One of a pair of discs that run on the inside of a rubber track and carry a robot. Positions are from the track's middle.
- Bearing: flanged ball bearing, 22 mm outside and 7 wide, from 17.5 to 24.5 mm. Its 25 x 1.5 mm flange is at the end nearer the middle.
- Track: its inner face runs 28.2 mm below the axle, and the disc should press into it slightly. Guide horns reach out to 11 mm; drive lugs start at 26 mm. The lugs should guide before the horns do.
- Load: 170 N a disc when one wheel pair carries a whole side, plus side thrust both ways in turns.
- Always wet or muddy.
- 6,000 a year; no money for moulds.

Without a mould, an acetal (POM-C) disc turned from 60 mm rod is the cheap way to 6,000 a year, and it can't rust. At 57 mm across it presses 0.3 mm into the rubber. Its edges are chamfered 0.8 mm.

Water and warmth slacken a press fit in plastic, so it can't be trusted alone with side thrust. The bearing goes in from the inner side, into a seat 0.09 mm under its size, until its flange meets a shoulder. A circlip in a 26.2 mm groove then shuts it in, and the flange takes thrust both ways.

The seat's grip is why the disc is acetal and not nylon. Soaked PA6 grows about 2%, which would open the 21.91 mm seat to about 22.35 mm: the bearing would then be 0.35 mm loose, and its outer ring would creep and wear the seat. Acetal grows only about 0.2%, or 0.04 mm, and keeps about half the grip.

The bearing ends flush with the outer face. Its 7 mm, the 1.3 mm groove and a 1.2 mm land behind it make the disc 9.5 mm thick. It therefore runs from 15 to 24.5 mm: 1.5 mm from the lugs and 4 from the horns, so the lugs guide first.

CAD program (CadQuery, mm):

```python
"""Road wheel, turned from acetal (POM-C). z = 0 is its outer face, 24.5 mm from the track's middle, which lies toward -z."""

import math
import cadquery as cq

wheel_d = 57
disc_t = 9.5
wheel_bearing = (8, 12.5, 22, 7)
wheel_flange_d, wheel_flange_t = 25, 1.5  # the F608's flange, on the inner side
wheel_clip = (26.2, 1.2, 2.7, 4.2)
clip_play = 0.1  # in the groove's width


def turned(profile):
    """A round piece about Z from its half section (radius, z)."""
    return cq.Workplane("XZ").polyline(profile).close().revolve(360, (0, 0, 0), (0, 1, 0))


def band(d, z0, z1, c0=0.0, c1=0.0):
    """One diameter of a half section from z0 to z1, chamfered at either end; a negative chamfer opens a bore."""
    way = math.copysign(1, z1 - z0)
    start = [(d / 2 - c0, z0), (d / 2, z0 + way * abs(c0))] if c0 else [(d / 2, z0)]
    end = [(d / 2, z1 - way * abs(c1)), (d / 2 - c1, z1)] if c1 else [(d / 2, z1)]
    return start + end


edge_break = 0.3
disc_edge, disc_grip = 0.8, 0.09
disc_seat_d, disc_well_d = wheel_bearing[2] - disc_grip, wheel_flange_d + 0.1
disc_groove = (-wheel_bearing[3], -wheel_bearing[3] - wheel_clip[1] - clip_play)


def disc_section(d):
    """Outside and bore of a wheel disc. The F608 sits tight and flush; its flange, between a shoulder and a circlip, takes the track's side thrust both ways."""
    shoulder = wheel_flange_t - wheel_bearing[3]
    return (band(d, -disc_t, 0, disc_edge, disc_edge),
            band(disc_seat_d, 0, shoulder, 0, -edge_break) + band(disc_well_d, shoulder, disc_groove[0]) + band(wheel_clip[0], *disc_groove)
            + band(disc_well_d, disc_groove[1], -disc_t, 0, -edge_break))


outside, bore = disc_section(wheel_d)

result = turned(outside + bore)
```
